This conductor leads one phase from a transformer's low-voltage foil coil to the site's busbar at the top rear.

- Datum: the floor under the limb's axis; y runs to the rear.
- The foil ends on a flat at y = 152 mm, from z = 262 to 822.
- High-voltage turns surround it at radius 137 about y = 62. Keep 32 mm from them.
- Their resin coil ends at z = 837 and reaches back to y = 228. The way out passes over it and under another bar, whose underside is at z = 878.
- An insulator with an M10 thread stands at z = 916, its end face at y = 259.
- The site's bar is 80 mm wide, with four 13.5 mm holes at 40 to DIN 43673. Nothing may stand above z = 1,150.
- 455 A, or 577 A with fans. A short circuit of 19 kA peak pushes the upper part rearward with about 200 N.
- Three per transformer, 1,800 a year.

The site's bar end sets a width of 80 mm. With 6 mm of thickness, copper carries 455 / 480 = 0.95 A/mm², or 1.2 with fans. A thicker bar would bring its corners closer to the high-voltage turns; at 6 mm they stand 33 away.

The bar is cut from flat stock, bent twice and drilled. Its lower part lies against the foil over the full 560 mm and is welded there, so current enters along the whole height.

It then turns straight back by 107 mm between z = 863 and 869. That clears the resin coil by 26 mm and the bar above by 9. Both bends have an inside radius of 8 mm.

The upright end meets the insulator at y = 259, with an 11 mm hole for its bolt. The insulator holds the bar against the 200 N.

The pad has four 13.5 mm holes at 40, 20 from the edges, and is tinned to keep the joint from oxidising. It ends at z = 1,032.

The part in OpenSCAD (millimetres):

```openscad
// Phase bar.

$fn = 96;

MID_Z = 542;  // middle of the core window and of the coils
LV_GROUP = 9;
LV_DUCT = 8;
LV_FOIL_H = 560;
LV_BUILD = 2 * LV_GROUP + LV_DUCT;
LV_FLAT = 126;  // flat of the bore, on which the start bar lies
BAR_W = 80;
BAR_T = 6;
BAR_BEND = 8;
PHASE_PAD_Z = 992;
BAR_HOLE = 13.5;  // DIN 43673 bar end 80
BAR_HOLE_PITCH = 40;
STAR_HOLE = 11;
POST_Y = 141;
POST_T = 6;
STANDOFF_H = 50;
SPACER_Z = 916;
NEUTRAL_Y = POST_Y + POST_T + STANDOFF_H;  // front faces of the three layers of bars
STAR_Y = NEUTRAL_Y + BAR_T;
PHASE_Y = STAR_Y + BAR_T + STANDOFF_H;
PHASE_STEP_Z = 866;

PHASE_RUN = [LV_FLAT + LV_BUILD, PHASE_STEP_Z, PHASE_Y];
BAR_BOTTOM = MID_Z - LV_FOIL_H / 2;

eps = 0.01;

// Points of an arc about c, from angle a to angle b.
function arc(c, r, a, b, steps = $fn / 4) =
    [for (i = [0 : steps]) let (t = a + (b - a) * i / steps) c + r * [cos(t), sin(t)]];

// A seat on a face that looks forward.
module front_face(x, y, z) {
    translate([x, y, z]) rotate([90, 0, 0]) children();
}

// Hole through the bar, from its front face.
module bar_hole(d) {
    translate([0, 0, -BAR_T - eps]) cylinder(d = d, h = BAR_T + 2 * eps);
}

// Flat bar that runs up, steps to the rear and runs up again; run is [low y, step z, high y].
module cranked_bar(run, bottom, top) {
    low = run[0];
    step = run[1];
    high = run[2];
    inner = BAR_BEND;
    outer = BAR_BEND + BAR_T;
    low_bend = [low + outer, step + BAR_T / 2 - outer];
    high_bend = [high - inner, step - BAR_T / 2 + outer];

    rotate([90, 0, 90])
        linear_extrude(BAR_W, center = true)
            polygon(concat(
                [[low, bottom]],
                arc(low_bend, outer, 180, 90),
                arc(high_bend, inner, 270, 360),
                [[high, top], [high + BAR_T, top]],
                arc(high_bend, outer, 360, 270),
                arc(low_bend, inner, 90, 180),
                [[low + BAR_T, bottom]]
            ));
}

run = PHASE_RUN;
pad_z = PHASE_PAD_Z;
hole = BAR_HOLE;
hole_pitch = BAR_HOLE_PITCH;

difference() {
    cranked_bar(run, BAR_BOTTOM, pad_z + BAR_W / 2);

    front_face(0, run[2], pad_z)
        for (x = [-1, 1], y = [-1, 1])
            translate([x * hole_pitch / 2, y * hole_pitch / 2, 0]) bar_hole(hole);

    front_face(0, run[2], SPACER_Z) bar_hole(STAR_HOLE);
}
```
